A rescue drone carries 100 kg on a sling, and the sling's weight comes up through two M8 rods. Each rod hangs from the middle of one of these beams. From that middle, M6 bolts hold the beam up at 167.5 mm to each side, against the flat undersides of two bars, 15.9 mm wide, that run square to it. At full thrust the load is pulled up at 1.943 g, which puts 953 N on each rod. Nuts above and below the beam hold the rod. Battery leads pass 45 mm below these undersides. Every gram counts against the payload. The drone flies in all weather. 100 beams are needed a year.

It is a simple beam with the load in the middle: 953 N over a 335 mm span gives 80 N m. I stand a flat bar on edge, 22.2 mm high and 15.9 mm wide, which stays well above the leads.

The weakest place is the middle, where the rod's 9 mm hole leaves 6.9 mm of width. The section modulus there is 566 mm³ and the stress 141 MPa, a little over a quarter of what 7075 yields at.

Away from the bolts the bar is stronger than it need be, so twelve 12 mm holes go through it sideways at mid height, where bending hardly works the metal. They take out 17% of the weight, and the stress at the innermost one is only about 55 MPa.

The bar is sawn to 356 mm, which leaves 7 mm of metal beyond each 6.6 mm bolt hole. It is drilled from two sides in a jig and anodised.

The part in FreeCAD (millimetres):

```python
"""Cross beam."""

import math
import FreeCAD as App
import Part
from FreeCAD import Vector

ARMS = 6
ARM_STEP = 360 / ARMS
CLEAR = {3: 3.4, 4: 4.5, 5: 5.5, 6: 6.6, 8: 9}  # clearance holes, ISO 273
ROOT_ROWS = (290, 338, 386)
ROOT_Y = 26
BEAM = 22.225
BEAM_W = 15.875
CROSS_BEAM_L = 356
BEAM_HOLE, BEAM_HOLE_STEP = 12, 20  # along the beams' neutral axis


def sin(a):
    return math.sin(math.radians(a))


def cos(a):
    return math.cos(math.radians(a))


def turned(x, y, a):
    return x * cos(a) - y * sin(a), x * sin(a) + y * cos(a)


BEAM_X = turned(ROOT_ROWS[0], -ROOT_Y, ARM_STEP)[0]  # from the beam's middle to each M6 bolt


def beam_holes(length, bolts):
    """Places of the lightening holes, which keep away from the bolts."""
    last = int(length / 2 // BEAM_HOLE_STEP) - 1
    return [k * BEAM_HOLE_STEP for k in range(-last, last + 1) if all(abs(k * BEAM_HOLE_STEP - x) > BEAM for x, _ in bolts)]


CROSS_BEAM_BOLTS = [(-BEAM_X, CLEAR[6]), (0, CLEAR[8]), (BEAM_X, CLEAR[6])]
length = CROSS_BEAM_L
bolts = CROSS_BEAM_BOLTS

beam = Part.makeBox(length, BEAM_W, BEAM, Vector(-length / 2, -BEAM_W / 2, -BEAM))
holes = [Part.makeCylinder(d / 2, 2 * BEAM, Vector(x, 0, -1.5 * BEAM)) for x, d in bolts]
holes += [
    Part.makeCylinder(BEAM_HOLE / 2, 2 * BEAM_W, Vector(x, -BEAM_W, -BEAM / 2), Vector(0, 1, 0))
    for x in beam_holes(length, bolts)
]

result = beam.cut(holes)
Part.show(result)
```
